Job: the seat on which a robot's cast foot is bolted, at the top of a welded stand. Datum is the centre of the upper face.

- Below: a closed square column, 320 mm outside with 20 mm walls, welded on.
- Above: a foot of 530 × 464 mm, held by eight M20 bolts at (±226, ±175) and (±140, ±203). The bolts reach 25 mm below the face.
- Two 12 mm dowels, 32 mm long and sunk 14 mm, at radius 248 mm, 45° and 225°. A replacement foot must return to its place.
- Two M16 screws at (0, ±243), whose heads guide the foot as it is lowered.

The foot brings 11 kN·m of tipping moment. The seat must be flat once the stand is finished. We build 200 a year.

Welding will pull this plate out of flat, so its accuracy has to come afterwards. I cut it by laser from 25 mm S235, weld it to the column, then face 3 mm off and ream the dowel holes in the finished seat.

The remaining 22 mm is set by the threads. All eight M20 bolts fall outside the column, so they can be tapped right through, and 22 mm gives 1.1 diameters of engagement. Bending matters little. Four bolts on one side share 11 kN·m over about 350 mm, 7.9 kN each, and none stands more than 68 mm outside the column's wall.

The outline is 580 × 530 mm, a little larger than the foot all round, with 45 mm chamfers at the corners. A 25 mm hole at (90, −90) vents the column, which the welds would otherwise close. The dowel holes stay blind at 14 mm, so the pins can't drop through.

The M16 heads can't guide the foot as they should. They stand 16 mm above the seat and the dowels 18 mm, so the foot would meet the pins first. Taller heads wouldn't cure it: both lie at x = 0, beside the foot, and leave it free along x. So lower it over two M20 studs, 100 mm long, screwed for the time into the bolt holes at (140, 203) and (−140, −203), flush with the plate's underside. They stand 78 mm above the seat, 60 mm above the pins, and the foot's 22 mm holes then bring it within about 1 mm of the pins, which their chamfers take up. Once the other six bolts are in, the studs make way for the last two.

The tapped holes for the two M16 screws stay, since the brief asks for them, but these screws guide nothing. Whether they can go is for the lead engineer to decide.

The model, in OpenSCAD:

```openscad
// Top plate. The origin is the centre of its underside; the finished seat, the brief's datum, lies at z = 22.

$fn = 96;
eps = 0.5;

TOP_T = 22;
TOP_PLATE = [580, 530];
TOP_PLATE_CHAMFER = 45;
FOOT_BOLTS = [for (x = [-1, 1], y = [-1, 1], p = [[226, 175], [140, 203]]) [x * p[0], y * p[1]]];  // two of these holes take long studs, which guide the foot as it is lowered
FOOT_BOLT_D = 20;
LOCATORS = [[0, -243], [0, 243]];  // for the two M16 screws, whose heads stand lower than the dowels
LOCATOR_D = 16;
BASE_PIN_TURN = 45;
BASE_PIN_D = 12;
BASE_PIN_SUNK = 14;
BASE_PIN_CIRCLE = 496;
VENT = [90, -90];
VENT_D = 25;

module outline(size, chamfer) {
    u = size[0] / 2;
    v = size[1] / 2;
    polygon([
        [u, v - chamfer], [u - chamfer, v],
        [chamfer - u, v], [-u, v - chamfer],
        [-u, chamfer - v], [chamfer - u, -v],
        [u - chamfer, -v], [u, chamfer - v]
    ]);
}

module discs(points, diameter) {
    for (p = points)
        translate(p) circle(d = diameter);
}

// A blind hole down from z = 0, with the cone of a 118 degree drill point.
module drilled(d, depth) {
    tip = d / 2 / tan(59);
    rotate_extrude()
        polygon([[0, -depth - tip], [d / 2, -depth], [d / 2, eps], [0, eps]]);
}

difference() {
    linear_extrude(TOP_T)
        difference() {
            outline(TOP_PLATE, TOP_PLATE_CHAMFER);
            discs([VENT], VENT_D);  // vents the column
            discs(FOOT_BOLTS, FOOT_BOLT_D);
            discs(LOCATORS, LOCATOR_D);
        }

    for (k = [0, 1])
        rotate([0, 0, BASE_PIN_TURN + 180 * k])
            translate([BASE_PIN_CIRCLE / 2, 0, TOP_T])
                drilled(BASE_PIN_D, BASE_PIN_SUNK);
}
```
